This part holds the sample tubes of a mini centrifuge at 6,000 rpm and comes off by hand. Heights are from the foot of the hub's cone, in mm.

- At least six 1.5 or 2 ml tubes in opposite pairs: body 10.8, rim 13, up to 40 long. Tips of 1.5 ml tubes at radius 44 or more. Each full tube pulls outward with up to about 42 N.
- Hub: a cone of 8° a side, 10.3 across at z 0 and 8.2 at z 7.5. An O-ring, 9 across at z 9.1, must snap out over a step and pull the part down. Two lobes, 2.4 wide and 14.8 over both, top at z −0.4, drive it. A disc lies at z −6.5. It must go on at any angle.
- Below: a fixed cone from radius 24.5 at z −1.5 to 39.5 at z −16.5, and a deck at z −17.5. Tubes clear both by 3. The cone's top has a 21 mm hole, with a collar up to z 0 and radius 12.2.
- Autoclaved at 121 °C.
- 20,000 a year.

Autoclaving decides the material: polypropylene, moulded. It is fed all round the bore, so it shrinks evenly and stays in balance.

Eight holes of 11 mm lie at 42° on a circle of 21.5 mm radius. Ten would make the rim seats touch. Tips of 39 mm tubes reach 21.5 + 37.8 × sin 42° = 46.8 mm, and 2 ml tubes clear the cone by 3.2 mm.

A solid body round slanted holes would shrink badly, so the part is a dish with a 3.5 mm wall. Two thin rings beneath guide the tubes: an inner lip at rest, and an outer ring 3 mm thick that takes the sideways 42 × cos 42° = 31 N at speed. The mould halves meet inside the short holes, without slides. Each rim has a flat seat. The edge turns down to 90 mm across, where fingers can pull.

The bore's 8.2 mm throat opens in a 35° step for the O-ring. Six pointed teeth steer the lobes into 2.7 mm gaps.

The model, in CadQuery:

```python
"""Tube rotor."""

from math import radians, sin, tan
import cadquery as cq

THROAT, CONE_H, CONE_ANGLE = 8.2, 7.5, 8
RING_CORD = 2
GROOVE_W = 2.6
RING_Z = CONE_H + GROOVE_W - RING_CORD / 2
MOUTH, STEP_Z, STEP_ANGLE, SLEEVE_D = 10.6, RING_Z - 0.55, 35, 14.4  # the O-ring bears on the step, and draws the rotor onto the cone
LOBE_W = 2.4
DOGS = 6
DOG_FLANK = 3.2
DOG_LEAD = 0.5
DOG_H = 6
ROTOR_D, ROTOR_RIM_Z, ROTOR_TOP_D, ROTOR_TOP, ROTOR_FLOOR, ROTOR_WALL = 90, 9.3, 74, 20.8, 10, 3.5
BOWL_D, SEAT_TOP, BOSS_D, BOSS_TOP = 67, 19.8, 16, 16.5
STAY_R, STAY_T, STAY_Z, LIP_R, LIP_T, LIP_Z = 34.5, 3, 8, 22, 1.6, 5.5
PLACES = 8
TILT = 42
PLACE_R = 21.5
PLACE_Z = 16.1
TUBE_HOLE, LEAD_IN = 11, 0.5  # the same hole takes 1.5 and 2 ml tubes
TUBE_RIM = 13


def slope(angle):
    return tan(radians(angle))


def turned(profile):
    """A profile of r, z points, turned about z."""
    return cq.Workplane("XZ").polyline(profile).close().revolve(360, (0, 0, 0), (0, 1, 0))


def cone_r(z):
    return THROAT / 2 + (CONE_H - z) * slope(CONE_ANGLE)


def dog_gaps():
    """Slots that flare out and leave pointed dogs, which turn the hub until its lobes slip in. Every other dog is longer, so that one lobe picks the way."""
    half, flare = LOBE_W / 2 + 0.15, 4
    slot = (
        cq.Workplane("YZ")
        .polyline([(-half, 0), (half, 0), (half, -DOG_FLANK - DOG_LEAD), (half + flare, -DOG_FLANK - DOG_LEAD - flare),
                   (-half - flare, -DOG_FLANK - flare), (-half, -DOG_FLANK)])
        .close()
        .extrude(8, both=True)
    )
    return [slot.rotate((0, 0, 0), (0, 0, 1), k * 720 / DOGS) for k in range(DOGS // 2)]


def coupling(top):
    """What is cut from a rotor's sleeve: the cone, the step that the O-ring holds down, and the gaps between the dogs."""
    flare = STEP_Z + (MOUTH - THROAT) / 2 / slope(STEP_ANGLE)
    return [turned([(0, -DOG_H), (cone_r(-1) + 0.06, -DOG_H), (cone_r(-1), -1), (THROAT / 2, CONE_H), (THROAT / 2, STEP_Z), (MOUTH / 2, flare),
                    (MOUTH / 2 + (top - flare) * slope(1), top), (0, top)]), *dog_gaps()]


def dish_r(z):
    return PLACE_R + (z - PLACE_Z) / slope(TILT)


TUBE_PLACES = [
    cq.Location((0, 0, 0), (0, 0, 1), k * 360 / PLACES) * cq.Location((PLACE_R, 0, PLACE_Z), (0, 1, 0), -TILT)
    for k in range(PLACES)
]

under, top_under, shift = ROTOR_FLOOR - ROTOR_WALL, SEAT_TOP - 2.6, ROTOR_WALL / sin(radians(TILT))
rim, top, stay, hole, spot = ROTOR_D / 2, ROTOR_TOP_D / 2, STAY_R + STAY_T, TUBE_HOLE / 2, TUBE_RIM / 2 + 0.2


def beneath(r):
    return r, PLACE_Z + (r - shift - PLACE_R) * slope(TILT)


outline = [
    (0, -DOG_H), (SLEEVE_D / 2, -DOG_H), (SLEEVE_D / 2 + 0.2, under), (dish_r(under) + shift, under),
    # Two notched rings: the tubes lie on the lip at rest, and lean on the stay at speed
    beneath(LIP_R - LIP_T - 0.1), (LIP_R - LIP_T, LIP_Z), (LIP_R, LIP_Z), beneath(LIP_R + 0.3), (dish_r(top_under) + shift, top_under),
    (STAY_R - 0.15, top_under), (STAY_R, STAY_Z), (stay, STAY_Z), (stay + 0.15, top_under - 2.6), (stay + 1.3, top_under - 3.1),
    (rim - 2.8, ROTOR_RIM_Z), (rim, ROTOR_RIM_Z), (rim - 0.1, ROTOR_RIM_Z + 1.2), (top, ROTOR_TOP), (BOWL_D / 2, ROTOR_TOP), (BOWL_D / 2 - 0.8, SEAT_TOP),
    (dish_r(SEAT_TOP), SEAT_TOP), (dish_r(ROTOR_FLOOR), ROTOR_FLOOR), (BOSS_D / 2 + 0.3, ROTOR_FLOOR), (BOSS_D / 2, BOSS_TOP), (0, BOSS_TOP),
]
section = cq.Sketch().polygon([*outline, outline[0]])
section = section.vertices(cq.selectors.NearestToPointSelector((top, ROTOR_TOP, 0))).fillet(1.5).reset()
for level, r in ((BOSS_TOP, 1.2), (ROTOR_FLOOR, 1.2), (under, 1.2), (top_under, 1.5)):
    corners = cq.selectors.BoxSelector((1, level - 1e-3, -1), (rim, level + 1e-3, 1))
    section = section.vertices(corners).fillet(r).reset()

rotor = cq.Workplane("XZ").placeSketch(section).revolve(360, (0, 0, 0), (0, 1, 0))
for tool in coupling(BOSS_TOP):
    rotor = rotor.cut(tool)

# Each hole has a lead-in, and a flat seat for the tube's rim
tube_hole = turned([(0, -20), (hole, -20), (hole, -LEAD_IN), (hole + LEAD_IN, 0), (spot, 0), (spot + 1.2, 1.2), (0, 1.2)])
for place in TUBE_PLACES:
    rotor = rotor.cut(cq.Workplane(obj=tube_hole.val().moved(place)))

result = rotor
```
